Torque of 50 Nm has to pass from a hardened sleeve to a larger ring round it, inside an oil-filled bicycle gear hub. The sleeve ends in a hexagon 36 mm across flats with a collar of 21.5 mm radius behind it; the ring has a crown of 34 to 37.4 mm radius with six slots, 9.2 mm wide and centred on the hexagon's corners, whose floors lie 2.5 mm from the collar's face. The hub's clamp presses the ring toward the collar with up to 26 kN at rated torque, which a thrust bearing behind the ring has to carry. Yearly need: 100,000.

Everything lies in one plane, so this is a flat stamping: S355 sheet, 2 mm thick, pierced and blanked in a progressive die. Collar and slot floors trap it, and it needs no fastener. They lie 2.5 mm apart, which leaves it 0.5 mm of float. Sheet of 2.5 mm would have none: a little over nominal size it would wedge there, and lead the clamp's load past the thrust bearing into the collar and the sleeve's ball bearing.

Six arms, 9 mm wide, reach 36.8 mm radius. Each pushes with 50/0.03475/6 = 240 N. Between the crown's inner edge and the arm's rounded corner, 1.5 mm of flank bears, so the pressure is 240/(1.5 × 2) = 80 MPa, which unhardened S355 carries easily.

The hexagon hole is 36.1 mm across flats, with corners rounded to 1.5 mm. Six windows of 16 × 5 mm over the hexagon's flats save about 7 g and leave spokes 10 mm wide in line with the arms, where the force runs. The arms' inner and outer corners have 1.3 mm radii.

CAD program (CadQuery, mm):

```python
"""Drive plate."""

from math import cos, radians, sin
import cadquery as cq

# DRIVE_T leaves 0.5 of float between the slot floors and the collar
ARMS, ARM_W, ARM_R, ARM_ROOT, DRIVE_T, HEX_AF, WINDOW_R, WINDOW_L, WINDOW_W = 6, 9, 36.8, 32.3, 2, 36, 24.5, 16, 5


def turned(points, count):
    """The same corners, repeated evenly round the axis."""
    angles = [radians(360 / count * k) for k in range(count)]
    return [(x * cos(a) - y * sin(a), x * sin(a) + y * cos(a)) for a in angles for x, y in points]


DRIVE_OUTLINE = turned([(ARM_ROOT, -ARM_W / 2), (ARM_R, -ARM_W / 2), (ARM_R, ARM_W / 2), (ARM_ROOT, ARM_W / 2)], ARMS)

drive_hole = (
    cq.Workplane("XY")
    .polygon(6, (HEX_AF + 0.1) / cos(radians(30)))
    .extrude(DRIVE_T)
    .edges("|Z")
    .fillet(1.5)
)

windows = (
    cq.Workplane("XY")
    .polarArray(WINDOW_R, 180 / ARMS, 360, ARMS)
    .slot2D(WINDOW_L, WINDOW_W, 90)
    .extrude(DRIVE_T)
)

plate = (
    cq.Workplane("XY")
    .polyline(DRIVE_OUTLINE)
    .close()
    .extrude(DRIVE_T)
    .edges("|Z")
    .fillet(1.3)
    .cut(drive_hole)
    .cut(windows)
)

result = plate
```
